We need 360 a year of the shell around a drone's outer-rotor motor, which must contain a hydrogen explosion of 8 bar and shed the motor's heat to the air. With z from the arm's axis, a base enters from below at z = -28 and a cover from above at z = 57, each on a flameproof spigot of 99.96 mm js6 that is 16.5 mm long, and each flange is held by four M3 screws on an 80 mm square. A cable gland M16 x 1 enters from the arm's side at z = 7.5, where the bracket's wall stands 61.5 mm from the rotor's axis; the bracket's cheeks are 119.4 mm apart.

Cooling ribs, a round wall and four screw ears all run the same way, so one extruded section gives them together. A year's cans take about 31 m of it, which pays for a simple die and saves milling nineteen ribs on each. 6063 extrudes such thin ribs well.

The piece is sawn, faced to 85 mm and bored to 100 mm JS6 right through, so both spigots share one bore. Their play in it is 0.02 to 0.06 mm on the diameter, which keeps the flame in. The wall is 1.5 mm and sees 0.8 × 50 / 1.5 = 27 MPa. The ribs reach 112 mm across, inside the cheeks.

Only 8 mm of each ear is needed for thread at either end. Between, the ears are milled down to a rib 2.5 mm high that still braces them. On the arm's side the section has a thick rib; it is cut back to a 22 mm square boss, which gives the gland 9 mm of metal.

The part in CadQuery (millimetres):

```python
"""Motor can."""

import math
import cadquery as cq

LEAD = 0.5  # lead-in of bores and spigots
ROOT_FILLET = 3  # where an ear meets the round wall
ARM_BUSHING = 16
CAN_R, CAN_BORE_R, CAN_Z, CAN_TOP = 51.5, 50, -28, 57
FIN_R, FIN_T, FIN_ANGLES = 56, 1.6, (-28, -14, 0, 14, 28)
POD_SCREW, EAR_R, EAR_H = 40, 3.5, 8
EAR_RELIEF_D, EAR_RELIEF_R = 40, 54  # a rib, lower than the fins, is left to brace each pair of ears
ENTRY_X, ENTRY_Z, ENTRY_W = -59, 7.5, 22  # the gland's boss

height = CAN_TOP - CAN_Z
base = cq.Workplane("XY", origin=(0, 0, CAN_Z))


def eared_body():
    """The round wall with an ear for each screw; the flanges of base and cover have the same outline."""
    body = base.circle(CAN_R).extrude(height)
    for angle in (45, 135):
        length = 2 * math.hypot(POD_SCREW, POD_SCREW) + 2 * EAR_R
        body = body.union(base.slot2D(length, 2 * EAR_R, angle).extrude(height))

    def is_root(edge):
        c = edge.Center()
        return abs(math.hypot(c.x, c.y) - CAN_R) < 1e-3 and min(abs(c.x), abs(c.y)) > 1

    return body.edges("|Z").filter(is_root).fillet(ROOT_FILLET)


can = eared_body()
for quarter in (0, 90):
    for angle in FIN_ANGLES:
        can = can.union(base.slot2D(2 * FIN_R, FIN_T, quarter + angle).extrude(height))
can = can.union(base.center(ENTRY_X / 2, 0).rect(-ENTRY_X, ENTRY_W).extrude(height))

can = can.cut(base.circle(CAN_BORE_R).extrude(height))
can = (
    can.edges("%CIRCLE")
    .filter(lambda e: abs(e.radius() - CAN_BORE_R) < 1e-3)
    .chamfer(LEAD)
)

ear_relief = (
    cq.Workplane("XY", origin=(0, 0, CAN_Z + EAR_H))
    .polarArray(EAR_RELIEF_R + EAR_RELIEF_D / 2, 45, 360, 4)
    .circle(EAR_RELIEF_D / 2)
    .extrude(height - 2 * EAR_H)
)
pod_screws = base.rarray(2 * POD_SCREW, 2 * POD_SCREW, 2, 2).circle(3 / 2).extrude(height)
can = can.cut(ear_relief).cut(pod_screws)

# above and below the gland's boss, only a fin is left of its rib
spare = (
    cq.Workplane("XY", origin=(ENTRY_X, FIN_T / 2, ENTRY_Z + ENTRY_W / 2))
    .box(-CAN_R - ENTRY_X, (ENTRY_W + 1 - FIN_T) / 2, CAN_TOP, centered=False)
    .edges("|X and <Z")
    .fillet(3.2)
    .mirror("XZ", (0, 0, 0), union=True)
    .mirror("XY", (0, 0, ENTRY_Z), union=True)
)
entry = cq.Workplane("YZ", origin=(ENTRY_X, 0, ENTRY_Z))
fin_tips = (
    entry.rarray(1, ENTRY_W + CAN_TOP, 1, 2)
    .rect(ENTRY_W, CAN_TOP)
    .extrude(-FIN_R - ENTRY_X)
)
can = can.cut(spare).cut(fin_tips)
can = can.cut(entry.circle(ARM_BUSHING / 2).extrude(12))

result = can
```
